Design the contact through which a floor robot takes its charge, 20 V and 1.2 A, from a sprung contact in the dock. It looks out through a window of 27.2 x 9.2 mm in the bottom cover. Heights count upwards from the cover's underside, lengths from the window's middle.

The cover is 2.5 mm thick, and sunk by 0.5 mm round the window. The contact face should stand 0 to 0.5 mm below the underside. Above the cover, at height 2.9, two ribs of the chassis press down, each 2.2 mm wide and from 8 to 16.6 mm out. From each rib a tongue 1.9 mm wide reaches down to height 0.7; its outer face is 13.12 mm out. A lead is soldered to the back. Wet floors and daily wiping by the dock's contact are normal. Yearly need: 120,000.

The ribs leave 0.4 mm above the cover, which suits a strip of 0.4 mm brass. Brass forms tight bends, solders well and carries 1.2 A easily: the section is 9 x 0.4 = 3.6 mm². Nickel plating guards it against damp and wear.

The shape is a shallow hat. Its face is 27 x 9 mm, 0.1 mm clear of the window all round, and stands 0.2 mm below the underside, so the dock's contact meets metal first. The sides rise to a flange at each end, with 3 mm of flat, most of it clamped between cover and rib. Inside, the sides are 26.2 mm apart, and the tongues grip them with 0.02 mm of interference at each end, which holds the pad before the cover is on.

All bends have an inner radius of 0.4 mm, equal to the thickness. A progressive die makes it from strip.

The cover's designer is asked for a chamfer of 0.4 mm on the window's upper edge at both ends; without it the pad doesn't seat on the cover. A sharp edge lies 0.3 mm across and 0.4 mm up from the centre of the upper bend, so 0.5 mm away, but the metal begins at 0.4 mm: the edge cuts 0.1 mm into the bend at each end, and holds the flange 0.14 mm off the cover. The bend runs out 0.3 mm beyond the window's end and the chamfer 0.4 mm, so the flange lies flat even when the pad has shifted by its 0.1 mm of clearance.

CAD program (build123d, mm):

```python
"""Charging pad. Its length runs along y, and z counts up from the contact face, 0.2 below the cover's underside. UNDER and COVER_TOP are the cover's heights above the floor."""

import math
from build123d import *

ADD = Mode.ADD


def polar(r, angle):
    return r * math.cos(math.radians(angle)), r * math.sin(math.radians(angle))


UNDER = 9.5
COVER_TOP = 12
PAD = (27, 9)
PAD_T = 0.4
PAD_R = 0.4


def figure(points):
    """A face through points. A pair (via, end) in place of a point draws an arc."""
    edges, last = [], points[0]
    for point in [*points[1:], points[0]]:
        if isinstance(point[0], tuple):
            edges.append(Edge.make_three_point_arc(last, *point))
            last = point[1]
        elif math.dist(last, point) > 1e-6:
            edges.append(Edge.make_line(last, point))
            last = point
    face = Face(Wire(edges))
    return face if face.normal_at().Z > 0 else Face(Wire([edge.reversed() for edge in edges[::-1]]))


def across(profile, x0, x1, mode=ADD):
    """Extrudes a profile of (y, z) along x."""
    add(Solid.extrude(Plane.YZ.offset(x0) * (figure(profile) if isinstance(profile, list) else profile.faces()[0]), (x1 - x0, 0, 0)), mode=mode)


def bent_strip(legs, bends, t, r):
    """The side view (y, z) of a strip that starts along +y on z = 0: straight legs, and bends that turn up (+) or down (-)."""
    at, way, under, over = Vector(0, 0), 0, [(0, 0)], [(0, t)]
    side = lambda centre, radius, angle: tuple(centre + Vector(*polar(radius, angle - 90)))[:2]
    for leg, bend in zip(legs, [*bends, 0]):
        at += Vector(*polar(leg, way))
        under.append(side(at, 0, way))
        over.append(side(at, -t, way))
        if bend:
            radius = r + t if bend > 0 else -r
            centre = at - Vector(*polar(radius, way - 90))
            under.append((side(centre, radius, way + bend / 2), side(centre, radius, way + bend)))
            over += [side(centre, radius - t, way + bend / 2), side(centre, radius - t, way + bend)]
            way += bend
            at = Vector(*under[-1][1])
    back = [over.pop()]
    while len(over) > 1:
        back += [over.pop(), (over.pop(), over.pop())]
    return under + back + over


PAD_LEGS = (PAD[0] / 2 - PAD_R - PAD_T, COVER_TOP - (UNDER - 0.2) - 2 * PAD_R - PAD_T, 3)

with BuildPart() as pad:
    across(bent_strip(PAD_LEGS, (90, -90), PAD_T, PAD_R), -PAD[1] / 2, PAD[1] / 2)
    mirror(about=Plane.XZ)

result = pad.part
```
